Design one side of a robot finger's first link, 800 a year. Datum: knuckle axis, y toward the palm side, z toward the tip, parting plane x = 0. You have the side x < 0. Fingers stand 20.3 mm apart, so stay within 9.5 mm of the plane.

Both joints have 2 mm pins along x, at z = 0 and z = 27, in bushes of 3.5 mm outside diameter. The knuckle's bush is 5 mm long, the other 3. Each joint's metal tongue is 4.5 mm thick, centred on the plane, and needs 0.1 mm of float a side. A torsion spring lies round the knuckle pin: 11 mm mean diameter, 0.8 mm wire, 4.55 turns. Its bore shrinks to 9.7 mm at full bend.

The opposite half holds M1.6 nuts at (y, z) = (2, 9.3) and (-1.5, 19.3). Two 2 mm pins cross both halves, 5 mm into each, at (-1.8, 30.6) and (6.6, 15.7); the second anchors a tendon of 200 N. The middle joint's tendon pulls as hard and runs between the halves, past a sleeve of 2.5 x 4 mm round the lower screw. A 1 mm coupler turns on the first pin. Both joints bend from 0 to 90 degrees, against stops on this link. A rubber pad 8.6 mm long lies on the front at z = 16.4, and a shell on the back is located by a 3 x 4 mm key at z = 13.5.

Pockets open toward the parting plane, so everything can be laid in before the link is closed. The shape has many small pockets and the volume is 800, so it is printed in nylon. The parting face, bush seats and pin holes are then machined in one set-up, because the tongue's 0.1 mm of float depends on them.

The half is 8.75 mm thick. The spring lies in a 12.4 mm pocket round a solid 9 mm boss, which the coil still clears at 9.7. The long bush runs through this boss but only 0.26 mm into the wall behind the coil, 1.7 mm thick, so the boss carries nearly all of the pin's load on this side. Two tendons of 200 N press the pin with 400 N, half of it here, 2.5 mm from the wall: 500 N mm. That bends the boss's root with 7 MPa, and the wall round it with about 17 MPa, or 25 where the side's dimples thin it to 1.4 mm. Nylon yields near 45 MPa, but at the heel this wall has a free edge, so load a printed half before the series is made.

The anchor's hole bears on 4 mm beside the tendon's way: 100 N on 2 x 4 mm is 12.5 MPa, which nylon holds. The screw heads sink into 3.6 mm counterbores.

The part in CadQuery (millimetres):

```python
"""Base spring half."""

import math
import cadquery as cq

BEND = (0, 90)
BASE_L = 27
HALF_W = 8.75
BASE_BACK, BASE_SIDE, BASE_FRONT, BASE_HEEL, BASE_NOSE = -7.7, 6.3, 10, -5, 6.8
HEEL_Z, HEEL_SLOPE = 8.5, 0.53  # the slanted face that is the middle joint's straight stop
CHANNEL_HALF, CHANNEL_FLOOR, CHANNEL_TOP = 5.2, 6.9, 11.5
TONGUE = 2.25
SLOT = 2.6
WAY = 1
TONGUE_R = 5.8
TONGUE_HUB = 2.7
BASE_SCREWS = [(2, 9.3), (-1.5, 19.3)]
SCREW_HOLE, SCREW_BORE, NUT_T = 1.8, 3.6, 1.3  # for ISO 4762 and ISO 4032 M1.6
SCREW_L = 12
SIDE_DIMPLES, SIDE_SLIT, DIMPLE_DEEP = [(3.1, 3.4), (2.7, -0.9)], (0, 2.6), 0.3
KEY_W, KEY_L, KEY_DEEP, KEY_PLAY = 3, 4, 1.8, 0.15  # locates a white shell
BASE_KEY = 13.5
PAD_L = 8.6
PAD_SINK = 1.3
BASE_PAD = 16.4
PAD_KEY_AT, PAD_KEY_L = 3, 1.6  # from the pad's middle, clear of the tendon's eye
BASE_HOLLOWS = [(-4.8, 1.8, 12, 16.6), (-4.8, -1, 9, 16.6)]  # y from and to, z from and to
LINK_WALL = 1.4
BASE_WAY = [(3.2, 22), (2.4, 9.3), (0.6, 4), (11, 0), (11, 17.8), (7, 17.8), (5.8, 19), (5.8, 22)]
GUIDE_SLEEVE_D = 2.5
GUIDE_SLEEVE_L = 4
PIN_D = 2
DOWEL_DEEP = 5.3
BUSH_L = 3
BUSH_WALL = 0.75
PIN_ROOM = 0.6
LONG_BUSH_L = 5  # it runs through the knuckle spring's boss, and just enters the wall behind the coil
END_FLOAT = 0.2  # between a link's bushes, which stand proud of its slot; their seats and the parting face are milled in one set-up
BUSH_FACE = TONGUE + END_FLOAT / 2
DOWEL_HOLE = 2.05
LEAD_IN = 0.3
CRANK = 4
CRANK_TILT = 27
COUPLER_EYE = 3.6
STOP_TAB = (4.5, -6.6)
KNUCKLE_ANCHOR = (6.6, 15.7)
LEG_BEND, LEG_HOLE, LEG_SLOT, COIL_START, SPRING_LEGS = 0.9, 1.3, 1.3, -2.95, (1.4, 1.2)
KNUCKLE_SPRING = dict(wire=0.8, r=5.5, turns=4.55, pitch=0.81, drawn=6, leg=-115, boss=9)
HEAD_R = 4.4
HEAD_FLANK = 8
ACROSS = 12  # right through a digit


def polar(r, degrees, about=(0, 0)):
    return about[0] + r * math.cos(math.radians(degrees)), about[1] + r * math.sin(math.radians(degrees))


def block(x, y, z):
    """A box; x, y and z are each from and to."""
    return (
        cq.Workplane("XY")
        .box(x[1] - x[0], y[1] - y[0], z[1] - z[0], centered=False)
        .translate((x[0], y[0], z[0]))
    )


def discs(d, depth, *centres, start=0):
    """Cylinders from x = start, away from the parting face; centres in (y, z)."""
    return cq.Workplane("YZ", origin=(start, 0, 0)).pushPoints(list(centres)).circle(d / 2).extrude(-depth)


def sector(r, start, end, about, depth):
    return (
        cq.Workplane("YZ")
        .moveTo(*polar(r, start, about))
        .threePointArc(polar(r, (start + end) / 2, about), polar(r, end, about))
        .lineTo(*about)
        .close()
        .extrude(-depth)
    )


def heel(y):
    return HEEL_Z + HEEL_SLOPE * y


def bush_seat(centre, length):
    d = PIN_D + 2 * BUSH_WALL
    mouth = cq.Solid.makeCone(
        d / 2 + LEAD_IN, d / 2, LEAD_IN, cq.Vector(-SLOT, *centre), cq.Vector(-1, 0, 0)
    )
    return discs(d, BUSH_FACE + length, centre).union(cq.Workplane(obj=mouth))


def spring_pocket(spring, near_angle, mouth_y, mouth_z):
    """The coil goes in from the parting face and lies round the bush's boss; its far leg slides down a slot. Its near leg stands in the open: a hook draws it round to its hole as the half goes on."""
    r, wire = spring["r"], spring["wire"]
    floor = COIL_START - spring["turns"] * spring["pitch"] - wire / 2 - 0.05
    # the hole for the near leg stands so far round from its coil's end; the leg presses the wall toward the coil
    leg_lead = math.degrees(math.atan2(LEG_BEND + (LEG_HOLE - wire) / 2, r))
    coil_end = near_angle - leg_lead - 360 * spring["turns"]
    slot_at = -(LEG_BEND + (LEG_SLOT - wire) / 2)
    slot = block(
        (floor, 0),
        (r, r + LEG_BEND + SPRING_LEGS[1] + 0.4),
        (slot_at - LEG_SLOT / 2, slot_at + LEG_SLOT / 2),
    ).rotate((0, 0, 0), (1, 0, 0), coil_end)
    boss = discs(spring["boss"], -SLOT - floor, (0, 0), start=-SLOT)
    return (
        discs(2 * r + wire + 0.6, -floor, (0, 0))
        .union(slot)
        .union(block((floor, 0), mouth_y, mouth_z))
        .cut(boss)
    )


def key(z, y, length=KEY_L):
    half_w, half_l = KEY_W / 2 + KEY_PLAY, length / 2 + KEY_PLAY
    return block((-half_w, half_w), y, (z - half_l, z + half_l))


low, high = BEND
nose = (0, BASE_L)
coupler_dowel = polar(CRANK, 90 + CRANK_TILT, nose)

# flat back, upright side, then a quarter of an ellipse to the crown
half = (
    cq.Workplane("XY", origin=(0, 0, BASE_HEEL))
    .moveTo(0, BASE_FRONT)
    .ellipseArc(HALF_W, BASE_FRONT - BASE_SIDE, 90, 180)
    .lineTo(-HALF_W, BASE_BACK)
    .lineTo(0, BASE_BACK)
    .close()
    .extrude(BASE_L + 8 - BASE_HEEL)
)
profile = (
    cq.Workplane("YZ")
    .moveTo(*polar(BASE_NOSE, 44, nose))
    .threePointArc(polar(BASE_NOSE, 80, nose), polar(BASE_NOSE, 115, nose))
    .lineTo(-5.5, BASE_L + heel(-5.5))
    .lineTo(BASE_BACK - 1, BASE_L + heel(BASE_BACK - 1))
    .lineTo(BASE_BACK - 1, BASE_HEEL)
    .lineTo(4.5, BASE_HEEL)
    .lineTo(BASE_FRONT + 1, -0.5)
    .lineTo(BASE_FRONT + 1, BASE_L - 8.1)
    .close()
    .extrude(ACROSS, both=True)
)
half = half.intersect(profile)

# with the knuckle straight, this tab stands on the block's shoulder
half = half.union(block((-STOP_TAB[0], 0), (BASE_BACK, -HEAD_R), (STOP_TAB[1], BASE_HEEL)))

# room for the knuckle block; its front flank is the stop at full bend
back, front = polar(HEAD_R + 0.2, 180 + low), polar(HEAD_R, high + HEAD_FLANK)
below = polar(15, low - 90, back)
room = (
    cq.Workplane("YZ")
    .polyline([back, below, (15, -15), polar(15, high + HEAD_FLANK - 90, front), front])
    .close()
    .extrude(-SLOT)
)
half = half.cut(discs(2 * HEAD_R + 0.6, SLOT, (0, 0))).cut(room)
half = half.cut(block((-CHANNEL_HALF, CHANNEL_HALF), (CHANNEL_FLOOR, 12), (BASE_HEEL - 1, CHANNEL_TOP)))

# slot for the middle link's tongue; its floor is the stop at full bend
half = (
    half.cut(discs(2 * TONGUE_HUB + 0.6, SLOT, nose))
    .cut(sector(TONGUE_R + 0.4, -130, 0, nose, SLOT))
    .cut(sector(10, 0, 140, nose, SLOT))
    .cut(block((-SLOT, SLOT), (0, 12), (BASE_L - TONGUE_R, BASE_L)))
)
half = half.cut(cq.Workplane("YZ").polyline(BASE_WAY).close().extrude(-WAY))
half = half.cut(discs(COUPLER_EYE + 0.7, WAY, coupler_dowel))

half = half.cut(bush_seat((0, 0), LONG_BUSH_L)).cut(bush_seat(nose, BUSH_L))
half = half.cut(discs(PIN_D + PIN_ROOM, BUSH_FACE + LONG_BUSH_L, nose))
half = half.cut(discs(DOWEL_HOLE, DOWEL_DEEP, coupler_dowel, KNUCKLE_ANCHOR))

for y0, y1, z0, z1 in BASE_HOLLOWS:
    half = half.cut(block((LINK_WALL - HALF_W, HALF_W - LINK_WALL), (y0, y1), (z0, z1)).edges("|X").fillet(1.2))

half = half.cut(
    spring_pocket(
        KNUCKLE_SPRING,
        KNUCKLE_SPRING["leg"] + low + KNUCKLE_SPRING["drawn"],
        (-HEAD_R, 5.2),
        (BASE_HEEL - 2, -2.5),
    )
)

half = half.cut(discs(SCREW_HOLE, ACROSS, *BASE_SCREWS))
half = half.cut(discs(SCREW_BORE, ACROSS, *BASE_SCREWS, start=-(SCREW_L - NUT_T) / 2))
half = half.cut(discs(GUIDE_SLEEVE_D + 0.05, GUIDE_SLEEVE_L / 2 + END_FLOAT, BASE_SCREWS[0]))

half = half.cut(discs(2.4, DIMPLE_DEEP, *SIDE_DIMPLES, start=DIMPLE_DEEP - HALF_W))
half = half.cut(
    block(
        (-HALF_W, DIMPLE_DEEP - HALF_W),
        (SIDE_SLIT[0] - 0.4, SIDE_SLIT[0] + 0.4),
        (SIDE_SLIT[1] - 1.5, SIDE_SLIT[1] + 1.5),
    )
)

half = half.cut(
    block(
        (-ACROSS, ACROSS),
        (BASE_FRONT - PAD_SINK, BASE_FRONT + 1),
        (BASE_PAD - PAD_L / 2 - 0.1, BASE_PAD + PAD_L / 2 + 0.1),
    )
)
half = half.cut(key(BASE_PAD + PAD_KEY_AT, (BASE_FRONT - PAD_SINK - 1, BASE_FRONT), PAD_KEY_L))
half = half.cut(key(BASE_KEY, (BASE_BACK, BASE_BACK + KEY_DEEP + 0.2)))

result = half
```
